A small robot claw has two fingers that open together; a servo turns this one, and its teeth drive the second. Datum: the servo axis, with z = 0 at the top of the forearm below and x forward when shut.

- Servo horn: outer face at z = 3.7, 1.5 mm thick, hub 7.2 mm, one arm 18 mm long tapering from 6 to 3.2 mm, free to point anywhere. A 2 × 10 mm screw enters the servo's spline, which ends at z = 2.5, and needs 4.8 mm of grip.
- Mating teeth: axis at y = −17.1, module 1, 16 to the circle, 20°, profile shift 0.5, ratio 1:1, from z = 2.1 to 7.7.
- Opposing pad: x = 41.5 to 51, z = −1.5 to 7.7, meeting at y = −8.55.
- Travel: 5° past shut to 60° open.
- Load: 0.18 N m at the axis, all of which may pass through the teeth.
- 100 a year; dry indoor use.

Everything here hangs on one horn and a few teeth. The finger is a flat PLA print, 5.6 mm thick, laid top face down so that horn pocket and pad point upward.

The pocket is 1.6 mm deep and takes the whole thickness of the horn's arm. It is turned 30° from the finger's line, so the arm lies inside the cranked body, and 4 mm of plastic remains above it. The 10 mm screw then reaches 4.8 mm into the spline.

Ten teeth of the sixteen are cut, with a tip radius of 9.5 mm and a root radius of 7.25 mm. The worst tooth load is 0.18 / 0.00855 = 21 N, about 11 MPa at the root across the full 5.6 mm width. Where the finger is 10 mm wide, the same torque would bend it at only 1.9 MPa.

The pad drops 3.6 mm below the body, which gives a flat face 9.5 mm long and 9.2 mm high, level with its opposite.

The model, in OpenSCAD:

```openscad
// Driven finger, shut. z = 0 is the underside of its body, 2.1 above the top of the forearm.

$fn = 96;
eps = 0.01;

SERVO_UP = 6.8;
EAR_T = 2.5;
COLLAR_H = 4;
SPLINE_H = 3;
SPLINE_TOP = SERVO_UP + COLLAR_H + SPLINE_H;
// single-arm horn, as sold
HORN_HUB_D = 7.2;
HORN_ROOT_D = 6;
HORN_TIP_D = 3.2;
HORN_REACH = 18;
HORN_WEB = 1.2;
HORN_FACE = SPLINE_TOP + HORN_WEB;
HORN_PLAY = 0.15;  // round a horn
LEAD_IN = 0.3;
M2_CLEAR = 2.4;
CLAW_SEAT = -1.5;
GEAR_MODULE = 1;
TEETH = 16;
SHIFT = 0.5;
PRESSURE_ANGLE = 20;
TIP_R = GEAR_MODULE * (TEETH / 2 + SHIFT + 1);
ROOT_R = GEAR_MODULE * (TEETH / 2 + SHIFT - 1.25);
GEAR_CENTRES = 17.1;  // 0.2 over the tight mesh
FIRST_TOOTH = 112.5;
TOOTH_COUNT = 10;
FINGER_Z = 9.4;
FINGER_T = 5.6;
FINGER_L = 51;
PAD_L = 9.5;
PAD_W = 4;
PAD_DROP = 3.6;
PAD_Y = -GEAR_CENTRES / 2;
FINGER_OUTLINE = [
    [0, 6.5], [21, 17.5], [35, 17], [FINGER_L, 2], [FINGER_L, PAD_Y],
    [FINGER_L - PAD_L, PAD_Y], [FINGER_L - PAD_L, 0.5],
    [34.5, 7.5], [21, 7.5], [5, -4]
];
FINGER_HORN_ANGLE = 30;

pitch_r = GEAR_MODULE * TEETH / 2;
base_r = pitch_r * cos(PRESSURE_ANGLE);

// Involute function, in radians
function inv(a) = tan(a) - a * PI / 180;

// A point on one side of a tooth, at radius r
function flank(r, side) =
    let (
        at_base = (PI / 2 + 2 * SHIFT * tan(PRESSURE_ANGLE)) / TEETH + inv(PRESSURE_ANGLE),
        half = (at_base - inv(acos(base_r / r))) * 180 / PI
    )
    [r * cos(half), side * r * sin(half)];

// Points of the arc from a through b to c, less than half a turn
function arc(a, b, c, steps = 12) =
    let (
        u = b - a,
        v = c - a,
        uu = u * u,
        vv = v * v,
        m = a + [v[1] * uu - u[1] * vv, u[0] * vv - v[0] * uu] / (2 * cross(u, v)),
        p = a - m,
        q = c - m,
        start = atan2(p[1], p[0]),
        sweep = atan2(cross(p, q), p * q)
    )
    [for (i = [0:steps]) m + norm(p) * [cos(start + sweep * i / steps), sin(start + sweep * i / steps)]];

// One involute tooth along +x.
module tooth_outline() {
    mid_r = pitch_r + SHIFT * GEAR_MODULE;
    polygon(concat(
        [[0, 0]],
        arc(flank(base_r, -1), flank(mid_r, -1), flank(TIP_R, -1)),
        [[TIP_R, 0]],
        arc(flank(TIP_R, 1), flank(mid_r, 1), flank(base_r, 1))
    ));
}

module finger_outline(first_tooth, count) {
    circle(ROOT_R);
    for (i = [0:count - 1])
        rotate(first_tooth + i * 360 / TEETH) tooth_outline();
    polygon(FINGER_OUTLINE);
}

// A recess up from z = 0 with a chamfered mouth; each child is a convex outline.
module recess(depth) {
    for (i = [0:$children - 1]) {
        translate([0, 0, -eps]) linear_extrude(depth + eps) children(i);
        hull() {
            translate([0, 0, -eps]) linear_extrude(eps) offset(delta = LEAD_IN) children(i);
            linear_extrude(LEAD_IN) children(i);
        }
    }
}

// Pocket for a horn, its arm toward +x.
module horn_pocket(depth, play = 0) {
    root = HORN_ROOT_D / 2 + play;
    tip = HORN_TIP_D / 2 + play;
    end = HORN_REACH - HORN_TIP_D / 2;
    recess(depth) {
        circle(HORN_HUB_D / 2 + play);
        polygon([[0, -root], [end, -tip], [end, tip], [0, root]]);
        translate([end, 0]) circle(tip);
    }
}

difference() {
    union() {
        linear_extrude(FINGER_T) finger_outline(FIRST_TOOTH, TOOTH_COUNT);
        translate([FINGER_L - PAD_L, PAD_Y, -PAD_DROP])
            cube([PAD_L, PAD_W, PAD_DROP + FINGER_T]);
    }
    // Pocket for the horn
    rotate(FINGER_HORN_ANGLE)
        horn_pocket(CLAW_SEAT - EAR_T + HORN_FACE - FINGER_Z, HORN_PLAY);
    translate([0, 0, -eps]) cylinder(d = M2_CLEAR, h = FINGER_T + 2 * eps);
}
```
